Four of these hold a quadcopter's two decks 31 mm apart, so 12,000 a year. Use the lower end's centre as datum.

An M3 screw enters each end, 6 mm deep below and 5.8 mm above, tightened to 0.35 N m. Students must be able to hold the piece with a 5.5 mm spanner while they do it. A battery on the upper deck adds no more than 4 N per piece.

Space is tight around the front pair, and all four should be interchangeable. A propeller tip passes 4.7 mm from the axis, at heights of 17 to 25 mm. On another side a tilting camera's corner comes within 2.8 mm of the axis, near mid-height. A camera side plate stands 3.0 mm from the axis, or 3.8 mm over the last 3 mm at each end. The final turned position of the piece is not controlled. Expect wet grass, and keep it light.

Hexagon bar, 5.5 mm across flats, gives the spanner its grip without milling. Its corners reach 3.2 mm from the axis, though, and could touch both the camera and the side plate. I therefore keep the hexagon for 3 mm at each end and turn the middle down to 4.6 mm. At a radius of 2.3 mm it clears the camera by 0.5 mm, the side plate by 0.7 mm and the propeller by 2.4 mm, whichever way the piece ends up turned.

Aluminium 6061-T6 is light and strong enough. The screw's torque clamps with about 0.35 / (0.2 × 0.003) = 580 N. Where the thread runs under the waist, 9.5 mm² remains, so the stress is about 61 MPa against a yield of 276 MPa.

The threads are 7.5 mm deep, so neither screw bottoms. The piece is waisted, tapped and parted off in the lathe, then tapped at the other end in one back operation. Tumbling takes off the burrs, and anodising protects it from damp.

The model, in build123d:

```python
"""Standoff."""

from math import cos, radians, tan
from build123d import *

M3 = 3
M3_PITCH = 0.5
M3_AF = 5.5
HEX_CORNER_R = M3_AF / 2 / cos(radians(30))
HEX_TURNED_R = 3.2  # turned chamfers and tapers start just outside the corners
DECK_GAP = 31  # a full-size camera's body, 26 high and 15 deep, sweeps a circle of 30 as it tilts
WAIST_D = 4.6
HEX_END_L = 3
WAIST_TAPER_L = 1.5
WAIST_FROM = HEX_END_L + WAIST_TAPER_L
HEX_END_CHAMFER = 0.4
THREAD_DEPTH = 7.5
TAP_DRILL_D = M3 - M3_PITCH
TAP_DRILL_DEPTH = 10
DRILL_POINT_ANGLE = 118
DRILL_TIP_DEPTH = TAP_DRILL_DEPTH + TAP_DRILL_D / 2 / tan(radians(DRILL_POINT_ANGLE / 2))
THREAD_MOUTH_D = 3.3
ON_FLOOR = (Align.CENTER, Align.CENTER, Align.MIN)


def chamfered_hexagon(height):
    """An M3 hexagon standing on z = 0, its corners turned off at both ends."""
    with BuildPart() as hexagon:
        Cylinder(HEX_TURNED_R, height, align=ON_FLOOR)
        chamfer(hexagon.edges().filter_by(GeomType.CIRCLE), HEX_END_CHAMFER)
        with BuildSketch():
            RegularPolygon(HEX_CORNER_R, 6)
        extrude(amount=height, mode=Mode.INTERSECT)
    return hexagon.part


hexagon = chamfered_hexagon(DECK_GAP)
with BuildPart() as standoff:
    add(hexagon)
    with BuildSketch(Plane.XZ):  # waist
        Polygon((HEX_TURNED_R, HEX_END_L), (HEX_TURNED_R, DECK_GAP - HEX_END_L), (WAIST_D / 2, DECK_GAP - WAIST_FROM), (WAIST_D / 2, WAIST_FROM), align=None)
    revolve(axis=Axis.Z, mode=Mode.SUBTRACT)
    with BuildSketch(Plane.XZ):  # an M3 thread in each end
        Polygon((0, 0), (THREAD_MOUTH_D / 2, 0), (M3 / 2, (THREAD_MOUTH_D - M3) / 2), (M3 / 2, THREAD_DEPTH), (TAP_DRILL_D / 2, THREAD_DEPTH),
                (TAP_DRILL_D / 2, TAP_DRILL_DEPTH), (0, DRILL_TIP_DEPTH), align=None)
        mirror(about=Plane.XZ.offset(-DECK_GAP / 2))
    revolve(axis=Axis.Z, mode=Mode.SUBTRACT)

result = standoff.part
```
